A drilling and milling machine of 500 kg stands on a cabinet 716 x 428 mm and 435 mm tall. This part closes one end of it. Heights are from the floor, widths from the cabinet's middle.
- Two side sheets, 4 mm thick, butt against its inner face; their outer faces are at ±214 mm.
- A chip tray lies on it at 435 mm.
- It stands on two feet, 20 mm thick, whose inner edges are at ±190 mm.
- Hands must reach the M12 bolts under the tray. A removable cover of 324 x 324 mm, centred at 213 mm, closes the access. Its M6 screws form a square of 304 mm; their nuts, with 7.9 mm collars, sit inside the cabinet.
- Worst load: the machine and 100 kg of work on one end, 5.9 kN downward.
- Chips and cutting oil run down the outside.
- 600 a year.

The end ties two sides together, carries weight and still has to let hands in. A flat sheet does all three, so it is laser-cut from 4 mm S235, welded to its neighbours of the same thickness, and painted against the oil.

It is 428 mm wide, which covers the edges of both sides. Notches of 24 x 20 mm in the lower corners set it on the feet; between them it runs down to the floor.

The opening is 280 mm square, so the cover laps it by 22 mm all round. That leaves an upright 74 mm wide on each side. The narrowest places are the two notches, where it stands on the feet: 5,900 N / (2 x 24 x 4 mm²) = 31 MPa, far below what the steel bears. The opening's corners have a radius of 10 mm.

Four 8 mm holes take the collars of the M6 nuts. They lie 12 mm outside the opening's edges, under the cover's rim.

The part in build123d (millimetres):

```python
"""Cabinet end."""

from build123d import *

CABINET_WIDTH = 428
CABINET_HEIGHT = 435
PLATE = 4
FOOT_THICK = 20
FOOT_INNER = 190
END_PANEL, END_PANEL_Z = (324, 324), 213
PANEL_INSET = 10
PANEL_LAP = 22
ADD = Mode.ADD
CUT = Mode.SUBTRACT


def corners(size, inset=0, z=0):
    return [Pos(i * (size[0] / 2 - inset), j * (size[1] / 2 - inset), z) for i in (-1, 1) for j in (-1, 1)]


def disc(diameter, start, end, places=((0, 0),), mode=ADD):
    with Locations(*places), Locations((0, 0, (start + end) / 2)):
        Cylinder(diameter / 2, abs(end - start), mode=mode)


def bore(diameter, start, end, places=((0, 0),)):
    disc(diameter, start, end, places, CUT)


def rectangle(x, y, grow=0):
    """Corners between limits; one number is a half width."""
    (left, right), (low, high) = ((-s, s) if isinstance(s, (int, float)) else sorted(s) for s in (x, y))
    return [(left - grow, low - grow), (right + grow, low - grow), (right + grow, high + grow), (left - grow, high + grow)]


def both_sides(half):
    return [*half, *((-u, *rest) for u, *rest in reversed(half))]


def sketch(outline, radius=0):
    """A face from its corners; a third number on a corner is its own radius."""
    with BuildSketch() as section:
        Polygon(*(p[:2] for p in outline), align=None)
        for u, v, r in ((*p, radius)[:3] for p in outline):
            if r:
                fillet(section.vertices().sort_by_distance((u, v, 0))[0], r)
    return section.sketch


def prism(plane, outline, start, end, mode=ADD, radius=0, edge=0):
    """Extrudes an outline; edge rounds both ends."""
    solid = extrude(plane.offset(start) * sketch(outline, radius), end - start, dir=plane.z_dir, mode=Mode.PRIVATE).solid()
    add(solid.fillet(edge, solid.faces().filter_by(plane).edges()) if edge else solid, mode=mode)


def wall_opening(size, height):
    with Locations((0, height)):
        prism(Plane.XY, rectangle(*((PANEL_LAP - s / 2, s / 2 - PANEL_LAP) for s in size)), -PLATE, 0, CUT, 10)
        bore(8, -PLATE, 0, corners(size, PANEL_INSET))


half = CABINET_WIDTH / 2
with BuildPart() as end:
    prism(Plane.XY, both_sides([(FOOT_INNER, 0), (FOOT_INNER, FOOT_THICK), (half, FOOT_THICK), (half, CABINET_HEIGHT)]), -PLATE, 0)
    wall_opening(END_PANEL, END_PANEL_Z)

result = end.part
```
